A handheld welding extruder needs 3,000 feed screws a year that draw in 4 mm PE rod, chop it, and deliver at least 2 kg/h of melt at up to 260 °C, at 200 rpm clockwise seen from the front. The drive shaft's flat end face is the datum: it has a hexagon socket 10 mm across flats and 15 deep, with a mouth 12 mm wide; a hardened 16 mm bore starts 14 mm ahead and takes in rod from both sides up to 34.5; and the nozzle's 60° cone narrows from 14 mm across at 160 to 6 mm at 167. Torque is 13 N m with peaks of 20, melt at 100 bar pushes the screw back on the shaft with 2.0 kN (10 MPa x 201 mm²), and with the nozzle off it must draw out forward, yet not fall out by itself.

Output sets the feed pitch. At 16 mm a turn and 200 rpm the screw takes 3.2 m/min of rod, and 12.6 mm² x 3.2 m/min at 0.95 g/cm³ is 2.3 kg/h without slip. The pitch then drops to 13 mm and the root grows from 9.6 to 13.4 mm, which squeezes the chips about 2.8 to 1 and drives out the air.

The thin root is the weak place: at 20 N m it sees 16T/πd³ = 115 MPa, easy for 31CrMoV9. The screw is turned, its flight chased, then nitrided against wear and ground to 15.8 mm, 0.2 mm under the bore.

Thrust goes through a 15.8 mm shoulder on to the shaft's face, 2,010 N on 83 mm² or 24 MPa, so the hexagon only drives. Nothing is wider than the bore, so it draws out forward; an O-ring in a groove of the hexagon holds it by friction. The 60° nose follows the nozzle's cone.

The model, in build123d:

```python
"""Extruder screw. Deep feed zone, compression zone and shallow metering zone: 2.8 to 1 by volume.
z runs rearward from the screw's tip; the drive shaft's end face lies at z = 165, on the screw's shoulder."""

import math
from build123d import *

DIE_CONE = 60
BORE = 16
SCREW_X, SCREW_TIP, SCREW_PLAY, FLIGHT_W, RUN_OUT = 33, 7, 0.2, 2.4, 4
MELT_PITCH, MELT_TURNS, METER_TURNS, FEED_PITCH, FEED_TURNS = 13, 9, 3, 16, 2  # 16 of rod a turn: 3.2 m/min, 2.3 kg/h at 200 rpm
METER_ROOT, FEED_ROOT, SHANK_AF, SHANK_L = 13.4, 9.6, 10, 14
SHANK_GROOVE_D = 7.7
SHANK_GROOVE = (10.5, 12.5)
OUTPUT_X = 198
CENTRE_D = 3
METER_END, MELT_END = (SCREW_TIP + MELT_PITCH * turns for turns in (METER_TURNS, MELT_TURNS))  # from the screw's tip
FEED_END, SCREW_SHOULDER = MELT_END + FEED_PITCH * FEED_TURNS, OUTPUT_X - SCREW_X


def half_section(*profile):
    """The sketch of a round piece, to be revolved about z; the profile's points are (diameter, z)."""
    return Face(Wire.make_polygon([(d / 2, 0, z) for d, z in profile]))


def turned(*profile):
    return Solid.revolve(half_section(*profile), 360, Axis.Z)


def rod(d, z0, z1, at=(0, 0)):
    return Solid.make_cylinder(d / 2, z1 - z0, Plane((*at, z0)))


def drill(d, z0, z1, *places):
    """Holes along z in the part that is being built."""
    add([rod(d, z0, z1, at) for at in places or [(0, 0)]], mode=Mode.SUBTRACT)


def sink(hole, z, way, *places):
    """Copies of a hole in the part that is being built, from the level z toward +z (way 1) or -z (-1)."""
    add([Pos(*at, z) * Rot(90 + 90 * way, 0, 0) * hole for at in places or [(0, 0)]], mode=Mode.SUBTRACT)


def ring_groove(d, z0, z1, over=None):
    """A groove down to the diameter d in the part that is being built."""
    revolve(half_section((d, z0), (over or d + 8, z0), (over or d + 8, z1), (d, z1)), Axis.Z, mode=Mode.SUBTRACT)


def rims(piece, *sizes):
    """The circular edges of a piece at each (diameter, z)."""
    circles = piece.edges().filter_by(GeomType.CIRCLE)
    return [edge for edge in circles if any(abs(2 * edge.radius - d) < 0.002 and abs(edge.arc_center.Z - z) < 0.002 for d, z in sizes)]


def flight(pitch, z, turns):
    """A right-hand flight whose front flank passes +x at z, half a turn at a time."""
    inner, outer = FEED_ROOT - 1.2, BORE - SCREW_PLAY
    section = half_section((inner, 0), (outer, 0), (outer, FLIGHT_W), (inner, FLIGHT_W))
    half = Solid.sweep(section, Wire([Edge.make_helix(pitch, pitch / 2, outer / 2)]), is_frenet=True)
    return [Pos(0, 0, z + k * pitch / 2) * Rot(0, 0, 180 * k) * half for k in range(2 * turns)]


def screw_blank():
    """The screw before its channel and its hexagon are cut. Nothing on it is wider than the bore, so it draws out forward once the die is off."""
    land, end, corners = BORE - SCREW_PLAY, SCREW_SHOULDER + SHANK_L, 1.13 * SHANK_AF
    nose = METER_ROOT - 2 * SCREW_TIP * math.tan(math.radians(DIE_CONE / 2))
    with BuildPart() as blank:
        revolve(half_section((0, 0), (nose, 0), (METER_ROOT, SCREW_TIP), (land, SCREW_TIP), (land, SCREW_SHOULDER), (corners, SCREW_SHOULDER), (corners, end), (0, end)), Axis.Z)
        chamfer(rims(blank, (corners, end)), 1)
        ring_groove(FEED_ROOT, FEED_END, FEED_END + RUN_OUT)
        ring_groove(SHANK_GROOVE_D, *[SCREW_SHOULDER + z for z in SHANK_GROOVE])
        sink(centre_hole(), 0, 1)
        sink(centre_hole(), end, -1)
    return blank.part


def centre_hole():
    return turned((0, 0), (CENTRE_D, 0), (0, -CENTRE_D * math.sqrt(3) / 2))


with BuildPart() as flights:
    revolve(half_section((0, -MELT_PITCH), (METER_ROOT, -MELT_PITCH), (METER_ROOT, METER_END), (FEED_ROOT, MELT_END), (FEED_ROOT, SCREW_SHOULDER + FEED_PITCH), (0, SCREW_SHOULDER + FEED_PITCH)).rotate(Axis.Z, 45), Axis.Z)
    change = MELT_END - FLIGHT_W / 2
    add(flight(MELT_PITCH, change - MELT_PITCH * (MELT_TURNS + 1), MELT_TURNS + 1) + flight(FEED_PITCH, change, FEED_TURNS + 1))
    add(rod(BORE + 1, SCREW_TIP, FEED_END), mode=Mode.INTERSECT)
with BuildPart() as screw:
    add(screw_blank())
    drill(BORE + 1, SCREW_TIP, FEED_END)
    add(flights.part)
    with BuildSketch(Plane.XY.offset(SCREW_SHOULDER)):
        Circle(SHANK_AF)
        RegularPolygon((SHANK_AF - 0.08) / 2, 6, major_radius=False, mode=Mode.SUBTRACT)
    extrude(amount=SHANK_L, mode=Mode.SUBTRACT)

result = screw.part
```
